Two water hoses feed one pump through a shallow box. Its front wall, back wall and floor exist; the top and both ends are missing.

- Front and back walls are 10 mm plates. Their outer faces are 135 mm apart, and they can be cut to fit inside the missing part.
- Hoses enter the front wall on centres 400 mm apart, 211 mm above the floor's upper face. Their couplings are 380 mm across.
- A dividing plate stands midway between the hoses. It is welded to both walls and the floor, and can be joined to the top.
- The pump's collar is welded to the back wall's outer face and reaches 420 mm above the floor's upper face.
- The hoses bring water at 1.5 bar; design for 3 bar, to cover surges.
- The box must be watertight, is handled by crews and stands in dirty water.
- 40 a year.

Top and ends can be one strip, bent twice into an upturned U. That replaces two welded corners, which pressure would try to open, with plain bends. I laser-cut it from 8 mm 304 and bend it on the brake with a 12 mm inner radius.

The strip is 135 mm wide, flush with the walls' outer faces. The U is 800 mm across, 10 mm beyond the couplings at each end, and 433 mm high from the floor.

Although the top is long, the front and back walls hold it along both edges, only 115 mm apart. At 3 bar the pressure on the strip alone gives a bending stress of 0.3 × 115² / 12 ÷ (8² / 6) = 31 MPa. The walls add more, because they bow and turn the strip's edges with them. Each half of the front wall, about 392 × 425 mm, would load a rigid edge with 0.058 × 0.3 × 392² = 2670 N·mm per mm. Shared by stiffness, 2 × 8³ / 115 for the strip to 4 × 10³ / 392 for the wall, the joint carries 47% of that and 53% of the strip's own 331 N·mm per mm. That makes about 1420 N·mm per mm, or 133 MPa in the strip. 304 yields at about 210 MPa, so 8 mm holds, but it isn't spare thickness. The seams carry the same bending: bevel the walls' edges and weld them right through.

The model, in CadQuery:

```python
"""Manifold wrapper.

The origin lies on the pump's axis, away from the box; z points up. The floor's upper face is at
z = BOX_FLOOR, and the walls' outer faces are at x = BOX_FRONT and x = BOX_BACK.
"""

from math import radians, tan
import cadquery as cq

PUMP_ANGLE = 48
BOX_BACK = -550
BOX_DEPTH = 135
BOX_W = 800
BOX_TOP = -178
BOX_BEND = 12
WRAPPER_T = 8
BOX_FLOOR = BOX_BACK * tan(radians(PUMP_ANGLE))
BOX_FRONT = BOX_BACK - BOX_DEPTH


def make_manifold_wrapper():
    height = BOX_TOP - BOX_FLOOR
    base = cq.Workplane("XY", origin=(BOX_FRONT, 0, BOX_FLOOR))
    inside = (
        base.box(BOX_DEPTH, BOX_W - 2 * WRAPPER_T, height - WRAPPER_T, centered=(False, True, False))
        .edges("|X and >Z")
        .fillet(BOX_BEND)
    )
    return (
        base.box(BOX_DEPTH, BOX_W, height, centered=(False, True, False))
        .edges("|X and >Z")
        .fillet(BOX_BEND + WRAPPER_T)
        .cut(inside)
    )


result = make_manifold_wrapper()
```
